This is the skeleton of a height gauge's slider. In mm, x right and z forward from the column's middle, y up from the slider's underside.

- Run on the left edge of a hardened 35 × 15 column, with 0.04 play fore and aft. The scriber tilts the slider with 940 N·mm.
- A 42 N spring strip bears on the right edge, set by M4 screws at y = 29.5 and 86.5.
- An M8 screw at y = 102, z = −3 pinches the column with up to 980 N. Its lever, when freed, comes to rest on the frame.
- Hold shaft bushes, 10 (left) and 12 (right) outside, on the axis y = 66, z = −12. The 11 mm pinion meets a rack in the column's rear.
- Seat a 6.35 thick jaw arm, centred on z = 0, with M4 screws at x = −28, y = 11.5 and 24.5.
- Carry a circuit board's back at z = 7.65, located by 2 mm spring pins at x = −20, y = 32 and 100.5. Four 2.2 mm screws pass from behind through frame and board into the housing, at x = −26 and 28.2, y = 38 and 78. Leave room for two board screw heads at x = 28.2, y = 52 and 96.5.
- Take the rear cover's M3 screws: four from behind at x = ±12, y = 24 and 92, and one from the right at y = 9.5, z = −3.
- Land on the base at y = −0.8.
- Room: x −34 to 35.5, y up to 111, z from −20.
- Dust, chips, oil; 4,000 a year.

Any tilt of the slider shows up at the scriber, so the frame holds the column over 104 mm. The spring presses it against the left wall and resists with 42 N × 52 mm = 2.2 N·m, against 0.94 N·m from the scriber.

Investment casting forms the arm seat, board ears, bush bosses and landing heel in one piece. Stainless 420 lets the left wall be hardened and ground. The channel is open in front, so cutter and grinding wheel reach that wall; separate plates close it later. It is 37 mm wide, leaving 2 mm for the spring strip.

Two bridges, each 28 mm tall, join the walls behind the column, with a 48 mm window between them for the pinion. They are 6.5 mm thick, and 5.8 mm where they pass the rack. Clamping bends the upper one with at most 980 N × 8 mm, only 7,840/156 = 50 MPa. The thickness is there for stiffness, so that the channel hardly spreads.

Both bush seats are bored in line.

The model, in build123d:

```python
"""Frame."""

from build123d import *

COL_W = 35
COL_T = 15
MODULE = 0.5
TEETH = 20
CASE_X = (-29.5, 33.7)
FACE = 16.5
PARTING = 6
GAP = 0.3
BOARD_X = (-31, 31.4)
BOARD_Z = 7.65
BOARD_T = 2
BOARD_TOP = BOARD_Z + BOARD_T
BOSS_X, BOARD_HOLE, HEAD_ROOM = (-26, 28.2), 2.4, (4.7, 2)
HOUSING_SCREWS, BOARD_SCREWS = [[(x, y) for x in BOSS_X for y in rows] for rows in ((38, 78), (52, 96.5))]
BOARD_PINS = [(-20, 32), (-20, 100.5)]
BOARD_PIN_D = 2
BOARD_PIN_L = 10
SIDE_SCREW = (9.5, -3)
FRAME_X, FRAME_Y, FRAME_BACK, BRIDGE = (-22, 25.5), (6, 110), -11.5, 28
CHANNEL_X, CHANNEL_Z, RACK_ROOM, EAR_Z = (-COL_W / 2, 19.5), COL_T / 2 + 0.02, 14, 4.65
BRIDGE_Z, HEEL_Y = (-14, -CHANNEL_Z - 0.7), -0.8  # the frame's heel lands on the base before the case does
KEEPER_X = (-19.8, 22.5)
KEEPER_W = 6
KEEPER_THREAD = 4.5
KEEPER_Y = (FRAME_Y[0] + KEEPER_W / 2, FRAME_Y[1] - KEEPER_W / 2)
COVER_SCREWS = [(x, y) for x in (-12, 12) for y in (24, 92)]
POST_X, POST_D, POST_THREAD = 31.7, 6.5, 6
GIB_SCREWS = (29.5, 86.5)
LEVER_AT = (102, -3)
LUG_Z = 3.8
CLAMP_D = 8
PITCH_R = MODULE * TEETH / 2
AXLE = (66, -(COL_T / 2 - MODULE + PITCH_R))
SHIELD_X, SHIELD_H, SHIELD_Z, SHIELD_R = (31, 35), 32, -19.5, 10
LEFT_BUSH = (6, 10, 6)
RIGHT_BUSH = (8, 12, 12)
SHANK_T = 6.35
ARM_X = (-33.7, FRAME_X[0])
ARM_TOP = 30
ARM_SCREWS = [(-28, 11.5), (-28, 24.5)]
CUT = Mode.SUBTRACT


def mid(span):
    return sum(span) / 2


def size(span):
    return span[1] - span[0]


def about(centre, width):
    return centre - width / 2, centre + width / 2


def grown(span, by):
    return span[0] - by, span[1] + by


def patch(x, y, z, r=0):
    with BuildSketch(Plane.XY.offset(z)) as sketch:
        with Locations((mid(x), mid(y))):
            RectangleRounded(size(x), size(y), r) if r else Rectangle(size(x), size(y))
    return sketch.sketch


def block(x, y, z, r=0, taper=0, mode=Mode.ADD):
    """Feature: a rectangle over the spans x and y, extruded from z[0] to z[1]."""
    extrude(patch(x, y, z[0], r), amount=size(z), taper=taper, mode=mode)


def rounds(places, d, span, taper=0, mode=Mode.ADD, plane=Plane.XY):
    """Feature: bosses or holes, extruded over a span along the plane's normal."""
    with BuildSketch(plane.offset(span[0])) as sketch:
        with Locations(*places):
            Circle(d / 2)
    extrude(sketch.sketch, amount=size(span), taper=taper, mode=mode)


BRIDGES = [(FRAME_Y[0], FRAME_Y[0] + BRIDGE), (FRAME_Y[1] - BRIDGE, FRAME_Y[1])]


def frame_casting():
    with BuildPart() as frame:
        block(FRAME_X, FRAME_Y, (FRAME_BACK, BOARD_Z))
        block(CHANNEL_X, FRAME_Y, (-CHANNEL_Z, BOARD_Z), mode=CUT)
        block(about(0, RACK_ROOM), FRAME_Y, (BRIDGE_Z[1], 0), mode=CUT)
        for y in BRIDGES:  # deep bridges keep the channel from opening under the clamp
            block(FRAME_X, y, (BRIDGE_Z[0], FRAME_BACK))
        block(about(0, RACK_ROOM), (HEEL_Y, FRAME_Y[0]), (FRAME_BACK, BRIDGE_Z[1]))
        block(CHANNEL_X, grown(FRAME_Y, -BRIDGE), (FRAME_BACK, 0), 3, mode=CUT)
        block((ARM_X[0], FRAME_X[0]), (FRAME_Y[0], ARM_TOP), (FRAME_BACK, -SHANK_T / 2))  # seat of the arm
        for x, y in HOUSING_SCREWS[:2]:  # ears and flange under the board
            block((x - 3.5, FRAME_X[0] + 2), about(y, 7), (EAR_Z, BOARD_Z), 1.5)
        block((FRAME_X[1] - 2, BOARD_X[1]), (HOUSING_SCREWS[0][1] - 3.5, FRAME_Y[1]), (EAR_Z, BOARD_Z), 1.5)
        block((FRAME_X[1] - 2, BOARD_X[1]), (FRAME_Y[1] - 4, FRAME_Y[1]), (LUG_Z, EAR_Z), 1.5)  # the freed lever rests here
        rounds([AXLE], LEFT_BUSH[1] + 4, (FRAME_X[0], CHANNEL_X[0] - 0.5), plane=Plane.YZ)
        rounds([AXLE], RIGHT_BUSH[1] + 5, (CHANNEL_X[1], SHIELD_X[0]), plane=Plane.YZ)
        block((FRAME_X[1], SHIELD_X[0]), about(AXLE[0], RIGHT_BUSH[1] + 5), (AXLE[1], EAR_Z))
        rounds([SIDE_SCREW], POST_D, (FRAME_X[1], POST_X), plane=Plane.YZ)
        with BuildSketch(Plane.YZ.offset(SHIELD_X[0])) as shield:
            add(patch(about(AXLE[0], SHIELD_H), (SHIELD_Z, PARTING - GAP), 0))
            fillet(shield.vertices().group_by(Axis.Y)[0], SHIELD_R)
        extrude(amount=size(SHIELD_X))
        split(bisect_by=Plane.XY.offset(SHIELD_Z))
    return frame.part


with BuildPart() as frame:
    add(frame_casting())
    for y in KEEPER_Y:
        block(CASE_X, about(y, KEEPER_W + GAP), (CHANNEL_Z, FACE), mode=CUT)
        rounds([(x, y) for x in KEEPER_X], 2, (CHANNEL_Z - KEEPER_THREAD, FACE), mode=CUT)
    rounds(HOUSING_SCREWS, BOARD_HOLE, (EAR_Z, BOARD_Z), mode=CUT)
    rounds(BOARD_SCREWS[2:], HEAD_ROOM[0], (BOARD_Z, BOARD_Z - HEAD_ROOM[1]), mode=CUT)
    rounds(BOARD_PINS, BOARD_PIN_D, (BOARD_Z, BOARD_TOP - BOARD_PIN_L - GAP), mode=CUT)
    rounds(COVER_SCREWS, 3, (BRIDGE_Z[0], 0), mode=CUT)
    rounds(ARM_SCREWS, 4, (FRAME_BACK, 0), mode=CUT)
    rounds([AXLE], LEFT_BUSH[1], (CASE_X[0], 0), mode=CUT, plane=Plane.YZ)
    rounds([AXLE], RIGHT_BUSH[1], (0, SHIELD_X[1]), mode=CUT, plane=Plane.YZ)
    rounds([(y, 0) for y in GIB_SCREWS], 4, (0, FRAME_X[1]), mode=CUT, plane=Plane.YZ)
    rounds([LEVER_AT], CLAMP_D, (0, FRAME_X[1]), mode=CUT, plane=Plane.YZ)
    rounds([SIDE_SCREW], 3, (POST_X - POST_THREAD, POST_X), mode=CUT, plane=Plane.YZ)

result = frame.part
```
